Design the upright front of a control cabinet on a robot cell. It closes the cabinet and carries a fan and three controls. Heights are above the floor, widths from the centreline.

- It stands on a steel deck at 200 mm.
- Above, a 45° operator panel of 2 mm sheet begins; the inner corner of its lower edge is at 880.6 mm.
- The side walls, also 2 mm sheet, come round with bevelled corners that end at ±145 mm. The joints with walls and operator panel are welded, and the upper seam stays visible.
- A filter fan at 326 mm snaps into a square opening of 125 mm, and its grille covers 150 mm.
- A main isolator at 700 mm, and two push buttons at 812 mm, ±100 mm, have 22 mm barrels.
- Hands press the controls with up to 50 N.
- Dry, dusty hall; white coating. 200 a year.

The neighbours already bring the corners round, so this can be a plain flat sheet, 290 × 680.6 mm, with no folds. I use 2 mm DC01, the same as the walls it is welded to: equal thicknesses weld without burning through, and the controls' nuts clamp it firmly.

The top edge ends at 880.6 mm, where it touches the inner corner of the sloping panel. It is welded from inside there, and a clean seam shows outside.

One laser program cuts the outline, the 125 mm fan opening and three 22.3 mm holes, which leave the barrels 0.3 mm of play. At this volume a punching tool would gain nothing. The outer rim is broken by 0.4 mm on the front, where hands pass. The openings are left as cut, because grille and controls cover their edges.

CAD program (CadQuery, mm):

```python
"""Front panel, drawn lying flat: x is the width from the centreline, y the height above the floor, and +z looks out of the cabinet."""

import math
import cadquery as cq

EDGE_BREAK = 0.4  # on the cut edges of sheet and plate that a hand meets
DECK_Z = 200
SHEET = 2
CABINET_W = 350
SLOPE_Z = 882
BEVEL = 30
PANEL_HOLE = 22.3  # for 22 mm controls
PALLET_BUTTONS = (100, 812)
ISOLATOR_Z = 700
VENT_CUT = 125
VENT_Z = 326

FRONT_TOP = SLOPE_Z - SHEET / math.sqrt(2)  # the sloping panel stands on it corner to edge, and the seam shows
FRONT_BUTTONS = [(side * PALLET_BUTTONS[0], PALLET_BUTTONS[1]) for side in (-1, 1)]

vent = (
    cq.Workplane("XY")
    .center(0, VENT_Z)
    .rect(VENT_CUT, VENT_CUT)
    .extrude(SHEET)
    .edges("|Z")
    .fillet(1)
)

result = (
    cq.Workplane("XY")
    .center(0, (DECK_Z + FRONT_TOP) / 2)
    .rect(CABINET_W - 2 * BEVEL, FRONT_TOP - DECK_Z)
    .extrude(SHEET)
    .faces(">Z")
    .edges()
    .chamfer(EDGE_BREAK)
    .cut(vent)
    .faces(">Z")
    .workplane(origin=(0, 0, SHEET))
    .pushPoints([(0, ISOLATOR_Z), *FRONT_BUTTONS])
    .hole(PANEL_HOLE)
)
```
